Cold, wet fingers open this cover on the USB-C port of a hand-held water meter; it must not get lost, and keeps out 1 m of water (0.1 bar) at -5 to 50 °C. From the port's centre, with x toward the probe plug and z toward the display, the port is 13 x 7 mm with 1 mm corners, and a spare 2.6 mm hole lies at (15.5, 3.4); both pass through a 4.6 mm wall and widen outward by 0.5 degrees a side. The wall bows out at radius 241 about x = 19.5 and leans back 1.5 degrees toward the display, but below z = -7.6 it steps back 0.4 and falls away at 10 degrees; the open cover must clear a cable grip of 12.35 x 6.5 in the port and an 18.5 mm probe plug at (30, -9.6), and 5,000 are needed a year.

One piece of silicone can seal, hinge and hold itself, and its bead and barb strip out of a compression mould.

The plug is 12.8 x 6.8 mm and enters the port by 3.5. A bead round it, 13.6 x 7.6, is squeezed by just under 0.3 a side. At 1 m, water adds only 0.01 N/mm² x 13 x 7 = 0.9 N, and pushes the cover inward.

A 1.2 mm flap follows the bowed wall. Its tab, 9 wide, hangs 9.5 below the flap, where the wall falls away and leaves a gap of up to about 1.7, so a fingernail gets behind it.

A strap 3 wide lets the flap swing clear of the port. It ends in a 3.2 mm peg, squeezed by about a sixth in the spare hole, which seals that hole too. A 4.2 mm barb holds behind the wall; a 2 mm tail passes through first, to pull the barb in by.

The model, in FreeCAD:

```python
"""USB cover. Plug with a sealing bead; its flap lies on the hood, the bowed wall round the port, and ends in a pull tab, and its strap in a barbed peg that seals its own hole.
Drawn from the meter's origin: the port's centre is at x = -19.5, z = 24.6, and y points out of the wall."""

import math
import FreeCAD as App
import Part
from FreeCAD import Vector

HALF_LENGTH = 92.5
HOOD = 31
HOOD_Y = 90.5
HOOD_DRAFT = 1.5
SEAM_Z = 17
SIDE_WALL = 4.3
ANCHOR_TAIL = 9.5
BOARD_Z = 23
USB_X, USB_Z, USB_PORT, USB_R = -19.5, BOARD_Z + 1.6, (13, 7), 1  # clears a USB-C plug's grip, 12.35 x 6.5 with square corners
ANCHOR = (-4, 28)
ANCHOR_D = 2.6
NUT_Y = 87
Y_AXIS = Vector(0, 1, 0)


def hood(out=0):
    """All that lies behind the hood's curved end wall, or so far in front of it."""
    rise = HALF_LENGTH - HOOD_Y
    radius, lean = (HOOD**2 + rise**2) / (2 * rise), SEAM_Z * math.tan(math.radians(HOOD_DRAFT))
    return Part.makeCone(radius + out + lean, radius + out - lean, 2 * SEAM_Z, Vector(0, HALF_LENGTH - radius, 0))


def rounded_block(x, z, width, height, radius, y, length):
    """Block centred on x and z that runs from y along +y, with its four long edges rounded."""
    block = Part.makeBox(width, length, height, Vector(x - width / 2, y, z - height / 2))
    return block.makeFillet(radius, [e for e in block.Edges if e.BoundBox.YLength > length / 2])


flap = rounded_block(USB_X, USB_Z, USB_PORT[0] + 3, USB_PORT[1] + 2, USB_R + 1, NUT_Y, 8)
tab = rounded_block(USB_X - 2, USB_Z - 8, 9, 12, 3, NUT_Y, 8)
strap_end = Part.makeCylinder(2.5, 8, Vector(ANCHOR[0], NUT_Y, ANCHOR[1]), Y_AXIS)
strap = Part.makeBox(10, 8, 3, Vector(ANCHOR[0] - 10, NUT_Y, ANCHOR[1] - 0.5 - 3 / 2))
plug = flap.multiFuse([tab, strap_end, strap]).removeSplitter()
plug = plug.cut(hood())

parts = []
for y, length, grow in ((88, 6, -0.1), (88.6, 1.4, 0.3)):
    parts.append(rounded_block(USB_X, USB_Z, USB_PORT[0] + 2 * grow, USB_PORT[1] + 2 * grow, USB_R + grow, y, length))

peg = Vector(ANCHOR[0], HALF_LENGTH - SIDE_WALL - 0.7, ANCHOR[1])
parts.append(Part.makeCylinder(ANCHOR_D / 2 + 0.3, 7, peg, Y_AXIS))
parts.append(Part.makeCone(ANCHOR_D / 2 - 0.3, ANCHOR_D / 2 + 0.8, 2.5, peg - Vector(0, 2.5, 0), Y_AXIS))
parts.append(Part.makeCylinder(ANCHOR_D / 2 - 0.3, ANCHOR_TAIL, peg - Vector(0, ANCHOR_TAIL, 0), Y_AXIS))

plug = plug.multiFuse(parts).removeSplitter()
plug = plug.common(hood(1.2)).removeSplitter()

result = plug
Part.show(result)
```
